This is the top of a small robot's left leg: it rolls from -8 to 30 degrees on a hip servo with 0.22 N m of stall torque, and the thigh hangs from it. Twenty a year are wanted. All positions are in mm from the roll axis at the servo's case bottom, x left, y back, z up. The servo and its holder fill y -28.5 to 4.4, with a 4.8 mm spline in front and a 3 mm pivot sleeve behind, and a servo tab sweeps 12.3 round the axis. Only the holder's flange reaches further forward, to y -31.5, at x -10.8 to -7.6 and from z 11 up. The thigh link pivots at y 16.5, z 8, between faces at x -7 and 15. Two parallel rods pivot at y -24.5, z -15.7, and their facing sides are at x -2.7 and 18.4. The foot can push up with 8.4 N.

The thigh link and its rods must keep their distance under load, so one stiff piece carries both sets of pivots. A base 5.8 mm thick runs under the servo. Its top is 12.8 mm below the roll axis, which clears the sweeping tab by 0.5 mm. The rods run on its two side faces with 0.3 mm of play.

In front a 5 mm arm rises to the spline and grips it with half of a split clamp. Next to the cap 6.8 mm of depth remains, and 3.4 mm of width at a screw's pilot, where stall gives 220 / (3.4 x 6.8² / 6) = 8.4 MPa. Behind, a 2.5 mm plate turns on the sleeve and spreads into two 3 mm lugs outside the thigh link.

I print it in ABS with the base on the bed. The arm is then loaded across its layers, where ABS holds roughly 18 MPa, so the stress is acceptable. Pivot eyes are drilled to 3.1 mm. A pocket in the base saves weight and leaves a 1.6 mm skin.

The part in CadQuery (millimetres):

```python
"""Left hip block. The origin is the robot's waist pivot; the brief's datum on the roll axis lies at (33.6, 44.5, -36), with the same directions."""

import cadquery as cq

PILOT = 1.6
HEAD_ROOM = 4.4
LEAD_IN = 0.3
PLAY = 0.3  # between faces that move past each other
EYE_BORE = 3.1
END_FLOAT = 0.1
IDLER_SLEEVE, ROD_SLEEVE = 2, 3
BREAK = 0.8  # radius of outside corners
TAB_Z = (17.6, 20)
SPLINE_D = 4.8
SPLINE_Z = (26, 32.4)
SPLINE_THREAD = 2.5
CRADLE_FLOOR = 4.4
BOX_SKIN = 1.6
HORN_Z, IDLER_Z, ARM_HALF = (29, 34), (-7.2, -4.7), 7
CLAMP_SLIT, CLAMP_PITCH, CLAMP_Z = 0.4, 8.4, 31.5
IDLER_SINK = -CRADLE_FLOOR - IDLER_SLEEVE + END_FLOAT - IDLER_Z[0]
HIP_ROLL_SEAT = (33.6, 44.5, -36)
LEG_Y = 61
THIGH_TOP = -28
LEG_SERVO_X = 31
KNUCKLE_R, LUG_THICK = 4, 3
KNUCKLE_X = (LEG_SERVO_X - CRADLE_FLOOR, LEG_SERVO_X + TAB_Z[0])
LUG_X = [(KNUCKLE_X[0] - PLAY - LUG_THICK, KNUCKLE_X[0] - PLAY), (KNUCKLE_X[1] + PLAY, KNUCKLE_X[1] + PLAY + LUG_THICK)]
ROD_Y = 20
ROD_TOP = -51.7
ROD_THICK = 2.4
UPPER_RODS = (28.5, 52)  # inner faces
HIP_BASE_X, HIP_BASE_Z = (UPPER_RODS[0] + ROD_THICK + PLAY, UPPER_RODS[1] - PLAY), (-54.6, -48.8)
HIP_POCKET = ((33.4, 38.4), (26, 46))

x, y, z = HIP_ROLL_SEAT
front, rear = (y - HORN_Z[1], y - HORN_Z[0]), (y - IDLER_Z[1], y - IDLER_Z[0])
lug_z = (THIGH_TOP - KNUCKLE_R, THIGH_TOP + KNUCKLE_R)


def pilots(part, plane, origin, points, depth):
    """Pilot holes with a lead-in."""
    return (
        part.copyWorkplane(cq.Workplane(plane, origin=origin))
        .pushPoints(points)
        .cskHole(PILOT, PILOT + 2 * LEAD_IN, 90, depth)
    )


# Front arm
piece = (
    cq.Workplane("XZ", origin=(x - ARM_HALF, front[1], HIP_BASE_Z[0]))
    .rect(2 * ARM_HALF, z + ARM_HALF - HIP_BASE_Z[0], centered=False)
    .extrude(front[1] - front[0])
    .edges("|Y")
    .fillet(BREAK)
)

# Base
piece = piece.union(
    cq.Workplane("XY", origin=(0, 0, HIP_BASE_Z[0]))
    .polyline([
        (HIP_BASE_X[0], front[0]),
        (x + ARM_HALF, front[0]),
        (HIP_BASE_X[1], ROD_Y - 4),
        (HIP_BASE_X[1], ROD_Y + 4),
        (x + ARM_HALF, 33),
        (x + ARM_HALF, rear[1]),
        (HIP_BASE_X[0], rear[1]),
    ])
    .close()
    .extrude(HIP_BASE_Z[1] - HIP_BASE_Z[0])
)

# Rear plate
piece = piece.union(
    cq.Workplane("XZ", origin=(0, rear[1], 0))
    .polyline([
        (HIP_BASE_X[0], HIP_BASE_Z[0]),
        (x + ARM_HALF, HIP_BASE_Z[0]),
        (x + ARM_HALF, z - 2),
        (LUG_X[1][0], lug_z[0]),
        (LUG_X[1][1], lug_z[0]),
        (LUG_X[1][1], lug_z[1]),
        (LUG_X[0][0], lug_z[1]),
        (LUG_X[0][0], z),
        (HIP_BASE_X[0], HIP_BASE_Z[1]),
    ])
    .close()
    .extrude(rear[1] - rear[0])
)

# Lugs
for span in LUG_X:
    piece = piece.union(
        cq.Workplane("YZ", origin=(span[0], rear[0], lug_z[0]))
        .rect(LEG_Y + KNUCKLE_R - rear[0], 2 * KNUCKLE_R, centered=False)
        .extrude(LUG_THICK)
        .edges("|X and >Y")
        .fillet(3.5)
    )

# The fixed half of a split clamp: the cap's notch, half the socket and two pilots.
# The cap lies toward +x.
piece = piece.cut(
    cq.Workplane("XY", origin=(x - CLAMP_SLIT / 2, front[0], z - ARM_HALF - 0.2))
    .box(ARM_HALF + 1 + CLAMP_SLIT / 2, front[1] - front[0], 2 * (ARM_HALF + 0.2), centered=False)
)

# For the 4.8 mm servo spline and its M2.5 centre screw.
socket = cq.Workplane("ZX", origin=(x, front[1], z))
piece = (
    piece.copyWorkplane(socket)
    .pushPoints([(0, 0)])
    .cskHole(SPLINE_D, SPLINE_D + 2 * LEAD_IN, 90, SPLINE_Z[1] - HORN_Z[0])
    .copyWorkplane(socket)
    .pushPoints([(0, 0)])
    .hole(SPLINE_THREAD + 0.3, HORN_Z[1] - HORN_Z[0])
)
piece = pilots(
    piece, "YZ", (x - CLAMP_SLIT / 2, y - CLAMP_Z, z),
    [(0, -CLAMP_PITCH / 2), (0, CLAMP_PITCH / 2)],
    2 * ARM_HALF + 0.8 - (ARM_HALF + CLAMP_SLIT / 2),
)

# Turns on the sleeve of the idler screw, whose head lies in a spot face.
piece = (
    piece.copyWorkplane(cq.Workplane("ZX", origin=(x, rear[1], z)))
    .pushPoints([(0, 0)])
    .cboreHole(EYE_BORE, HEAD_ROOM, IDLER_SINK, rear[1] - rear[0])
)

# Pocket in the base
piece = piece.cut(
    cq.Workplane("XY", origin=(HIP_POCKET[0][0], HIP_POCKET[1][0], HIP_BASE_Z[0] + BOX_SKIN))
    .box(
        HIP_POCKET[0][1] - HIP_POCKET[0][0],
        HIP_POCKET[1][1] - HIP_POCKET[1][0],
        HIP_BASE_Z[1] - HIP_BASE_Z[0] - BOX_SKIN,
        centered=False,
    )
)

# Bores that turn on the sleeves of pivot screws.
piece = (
    piece.copyWorkplane(cq.Workplane("YZ", origin=(LUG_X[1][1], LEG_Y, THIGH_TOP)))
    .pushPoints([(0, 0)])
    .hole(EYE_BORE)
)

# Pilots for the rods' pivot screws
for plane, face in zip(("ZY", "YZ"), HIP_BASE_X):
    piece = pilots(piece, plane, (face, ROD_Y, ROD_TOP), [(0, 0)], 8 + 0.8 - ROD_SLEEVE)

result = piece
```
